The nose of a 2.6 kg robot vacuum rests on one small swivelling castor, and I need its roller. Everything is measured from the axle, a fixed 2 mm steel pin.

The floor is 11 mm below. The fork's cheeks are 19 mm apart at the axle and close in slightly above it, to 18.7 at the top. Fore and aft the fork leaves 11.5 mm in the middle, but the wall behind the roller curves in to 8.8 mm at the cheeks. The head of the swivel stem is 12 mm above.

The roller carries 11 N at up to 0.3 m/s, mostly on hard floor. It turns about the vertical whenever the robot changes direction, and it must not mark the floor or drag. It picks up hair and grit and gets no grease after assembly. We build 50,000 a year.

The floor sets the diameter at 22 mm, which leaves 1 mm under the stem's head. At 18 mm wide the roller keeps some play between the cheeks.

I make it a barrel, 22 across in the middle and 16 at the ends. It touches the floor near its middle, so it scrubs little when the castor swivels, and it has no sharp edge to mark the floor. Its ends, 8 mm from the axle, also clear the wall that curves in behind it, which a plain 22 mm cylinder would hit.

Load and speed are low. Even if only 4 mm of the bore carries, the pressure is 11/(2 × 4) = 1.4 MPa, at about 27 mm/s on the pin. Together that is 0.04 MPa·m/s, within the roughly 0.1 that acetal bears dry. ABS will not do: dry on steel it wears tens of times as fast, and the bore gets no grease. So the roller is moulded in acetal and runs on the pin without a bush.

The mould parts round the crown, so the bore widens from 2.2 in the middle to 2.44 at each face. The parting line runs just where the roller meets the floor, so flash there must stay under 0.05 mm or be tumbled off. Deep ring-shaped recesses from both sides leave a 2 mm web between hub and rim, which saves material. The rim is still 4 mm thick under the crown, against 1 mm at the faces, because the cores must draw out through the 16 mm ends. It can sink there, so the gate belongs on the web, not on the thin edge of the rim, and the mould must be packed well. A shallow dip that runs evenly all round does not hinder the rolling.

The model, in build123d:

```python
"""Castor roller, drawn with its axle upright along z and its middle at the origin; in the robot the axle lies level."""

from build123d import *

CASTOR_D, CASTOR_W = 22, 18
PIN_D = 2


def facing_up(face):
    return face if face.normal_at().Z > 0 else -face


def outline(*corners):
    """A closed sketch through corners (x, y) or (x, y, fillet radius); ("arc", x, y) bows the next side through that point."""
    ring, edges = [*corners, corners[0]], []
    for k, here in enumerate(corners):
        if here[0] != "arc" and ring[k + 1][0] == "arc":
            edges.append(Edge.make_three_point_arc(here[:2], ring[k + 1][1:], ring[k + 2][:2]))
        elif here[0] != "arc":
            edges.append(Edge.make_line(here[:2], ring[k + 1][:2]))
    face = Face(Wire(edges))
    for x, y, radius in (c for c in corners if len(c) == 3 and c[0] != "arc" and c[2]):
        face = face.fillet_2d(radius, [face.vertices().sort_by_distance((x, y, 0))[0]])
    return facing_up(face)


def turned(*profile, at=(0, 0), arc=360, start=0):
    """A profile of (r, z) corners revolved about an upright axis."""
    solid = Solid.revolve(Plane.XZ * outline(*profile), arc, Axis.Z)
    return solid.rotate(Axis.Z, start).moved(Pos(*at))


r, half = CASTOR_D / 2, CASTOR_W / 2
with BuildPart() as roller:
    add(turned((PIN_D / 2 + 0.22, -half), (r - 3, -half), ("arc", r, 0), (r - 3, half), (PIN_D / 2 + 0.22, half), (PIN_D / 2 + 0.1, 0)))
    for way in (1, -1):
        add(turned((2.5, way * half), (r - 4, way * half), (r - 4.15, way), (2.65, way)), mode=Mode.SUBTRACT)

result = roller.part
```
